- The turning bracket of a swivel caster; it holds the wheel and trails behind the swivel axis. Heights are below the mounting face.
- Upper balls: 4.5 mm, centres at radius 13.5 mm, 5 mm down, bearing on the fork's top.
- Lower balls: 3 mm, radius 16 mm, 10.24 mm down, bearing on its underside.
- A fixed race cup passes up through the middle: 23 mm across at 9 mm down, and 34 mm across below the lower balls.
- Fixed screw heads above reach 7.6 mm down, outside radius 20.9 mm.
- Axle: 24 mm behind the axis, 62.5 mm down; an M6 bolt clamps the fork on a 29.6 mm long steel sleeve.
- Wheel: 75 mm across, 25 mm wide.
- Load: 1,472 N upward at the axle.
- Washed daily, in full view. 200,000 a year.

One drawn pressing gives crown, skirt and legs without a weld to clean, and the volume pays for its tools. I use 2 mm stainless 304, annealed between draws and polished.

A groove on one face is a bulge on the other, so the two ball rows suit a rippled crown: their centres are 5.8 mm apart, which is the two track radii plus the sheet. The tracks are coined 0.025 mm larger in radius than the balls. The middle is pierced to 24 mm, which clears the cup by about 0.5 mm.

Outside the crown the deck lies 12.5 mm down, 4.9 mm under the screw heads. The legs are 29.6 mm apart inside, to land on the sleeve. A round skirt, 44 mm across, joins them at the front and keeps them from spreading.

The axle holes are 6.4 mm, pierced in line. Each leg takes 736 N on the bolt: 736/(6 × 2) = 61 MPa.

CAD program (FreeCAD, mm):

```python
"""Fork. z is the height above the floor, with the mounting face at z = 100; x runs rearward from the swivel axis."""

import FreeCAD as App
import Part
from FreeCAD import Vector
from math import asin, atan2, cos, dist, hypot, radians, sin, tan

HEIGHT = 100
OFFSET = 24
WHEEL_R = 37.5
UPPER_BALL = 4.5
UPPER_ROW = (13.5, 95)
LOWER_BALL = 3
LOWER_ROW = (16, 89.76)
BALL_PLAY = 0.025  # to each track, which is greased
UPPER_TRACK = UPPER_BALL / 2 + BALL_PLAY
LOWER_TRACK = LOWER_BALL / 2 + BALL_PLAY
FORK_T, FORK_W, SKIRT_R, CREASE_R = 2, 33.6, 22, 5
DECK_Z, DECK_END, CROWN_FOOT = 87.5, 22, 0.8
DECK_EDGE = 3  # one radius all round the deck, not pinched at the creases and rear corners
TAPER_H, TAPER = 10, 3
TIP_R, REAR_EDGE, FRONT_EDGE = 7.6, [(DECK_END, DECK_Z), (31.2, 65), (32.6, 42)], [(15, 34), (-0.6, 48), (-18, 72.5)]
NOSE_Z, CROWN_HOLE, AXLE_HOLE = 76, 24, 6.4
SLUG_Z, SLUG_R, SLUG_BEND = 94.2, 9.4, 4  # the crown's middle, pierced out after drawing
CROWN_FORM = [
    (0, SLUG_Z, 0),
    (SLUG_R, SLUG_Z - SLUG_BEND, -SLUG_BEND),
    (*UPPER_ROW, UPPER_TRACK),
    (*LOWER_ROW, -LOWER_TRACK - FORK_T),
    (LOWER_ROW[0] + LOWER_TRACK + FORK_T, DECK_Z - DECK_EDGE, 0),
]


def xz(x, z):
    """A point in the fork's middle plane."""
    return Vector(x, 0, z)


def tangent_arc(edge, end):
    """The arc that runs smoothly on from an edge to the point `end`."""
    start = edge.valueAt(edge.LastParameter)
    tangent = edge.tangentAt(edge.LastParameter)
    chord = end - start
    length = chord.Length
    middle = start + (tangent * length + chord) * (length / (2 * (length + tangent.dot(chord))))
    return Part.Arc(start, middle, end).toShape()


def contour(bends, depth=0):
    """The straight lines between a form's bends, `depth` under its upper face."""
    lines = []
    for (r0, z0, a), (r1, z1, b) in zip(bends, bends[1:]):
        slope = atan2(z1 - z0, r1 - r0) - asin((b - a) / dist((r0, z0), (r1, z1)))
        x, z = sin(slope), -cos(slope)
        lines.append((
            (r0 + x * (a + depth), z0 + z * (a + depth)),
            (r1 + x * (b + depth), z1 + z * (b + depth)),
        ))
    return lines


def under(bends, depth=0, floor=DECK_Z - 6):
    """All that lies under a contour, turned about the swivel axis."""
    (inner, end), *lines = contour(bends, depth)
    edges = [Part.makeLine(xz(0, floor), xz(*inner)), Part.makeLine(xz(*inner), xz(*end))]
    for start, end in lines:
        edges.append(tangent_arc(edges[-1], xz(*start)))
        edges.append(Part.makeLine(xz(*start), xz(*end)))
    edges.append(Part.makeLine(xz(*end), xz(end[0], floor)))
    edges.append(Part.makeLine(xz(end[0], floor), xz(0, floor)))
    return Part.Face(Part.Wire(edges)).revolve(Vector(0, 0, 0), Vector(0, 0, 1), 360)


def plan(depth, z, rear):
    """The outline of skirt and sides at height z, `depth` inside the fork's own."""
    skirt, side, crease = SKIRT_R - depth, FORK_W / 2 - depth, CREASE_R + depth
    # centre of the crease, and where it meets the skirt
    crease_y = side + crease
    crease_x = ((skirt + crease) ** 2 - crease_y**2) ** 0.5
    meet_x, meet_y = (c * skirt / (skirt + crease) for c in (crease_x, crease_y))
    left = Part.makeLine(Vector(rear, side, z), Vector(crease_x, side, z))
    left_crease = tangent_arc(left, Vector(meet_x, meet_y, z))
    front = Part.Arc(Vector(meet_x, meet_y, z), Vector(-skirt, 0, z), Vector(meet_x, -meet_y, z)).toShape()
    right_crease = tangent_arc(front, Vector(crease_x, -side, z))
    right = Part.makeLine(Vector(crease_x, -side, z), Vector(rear, -side, z))
    back = Part.makeLine(Vector(rear, -side, z), Vector(rear, side, z))
    return Part.Wire([left, left_crease, front, right_crease, right, back])


def fork_body(depth=0, floor=20, rear=45):
    """The fork as drawn and not yet trimmed: its outside, or the room `depth` inside it."""
    crown = under(CROWN_FORM, depth)
    deck = DECK_Z - depth
    lower = plan(depth, DECK_Z - TAPER_H, rear)
    upper = plan(depth + (TAPER_H - depth) * tan(radians(TAPER)), deck, rear)
    body = Part.Face(lower).extrude(Vector(0, 0, floor - DECK_Z + TAPER_H))
    body = body.fuse(Part.makeLoft([lower, upper], True, True))
    deck_edges = [
        e for e in body.Edges if e.CenterOfMass.z > deck - 0.01 and e.CenterOfMass.x < rear - 0.01
    ]
    body = body.makeFillet(DECK_EDGE - depth, deck_edges)

    foot_r = CROWN_FORM[-1][0] - depth

    def at_foot(edge):
        """Whether an edge runs where the crown stands on the deck."""
        ends = [v.Point for v in edge.Vertexes]
        return edge.CenterOfMass.z < deck + 0.5 and all(abs(hypot(p.x, p.y) - foot_r) < 0.01 for p in ends)

    body = body.fuse(crown)
    return body.makeFillet(CROWN_FOOT + depth, [e for e in body.Edges if at_foot(e)])


outside, inside = fork_body(), fork_body(FORK_T)

rear = Part.Arc(*(xz(*p) for p in REAR_EDGE)).toShape()
front = Part.Arc(*(xz(*p) for p in FRONT_EDGE)).toShape()
tip = Part.BSplineCurve()
tip.interpolate(
    Points=[xz(*REAR_EDGE[-1]), xz(OFFSET, WHEEL_R - TIP_R), xz(*FRONT_EDGE[0])],
    InitialTangent=rear.tangentAt(rear.LastParameter),
    FinalTangent=front.tangentAt(front.FirstParameter),
)
nose = tangent_arc(front, xz(-SKIRT_R - 1, NOSE_Z))
top = Part.makePolygon([
    xz(-SKIRT_R - 1, NOSE_Z),
    xz(-SKIRT_R - 1, HEIGHT),
    xz(DECK_END, HEIGHT),
    xz(*REAR_EDGE[0]),
])
outline = Part.Face(Part.Wire([rear, tip.toShape(), front, nose, *top.Edges]))
profile = outline.translated(Vector(0, -FORK_W, 0)).extrude(Vector(0, 2 * FORK_W, 0))
axle_hole = Part.makeCylinder(AXLE_HOLE / 2, 2 * FORK_W, Vector(OFFSET, -FORK_W, WHEEL_R), Vector(0, 1, 0))
crown_hole = Part.makeCylinder(CROWN_HOLE / 2, HEIGHT - DECK_Z, Vector(0, 0, DECK_Z))

result = outside.cut(inside).common(profile).cut(axle_hole).cut(crown_hole).removeSplitter()
Part.show(result)
```
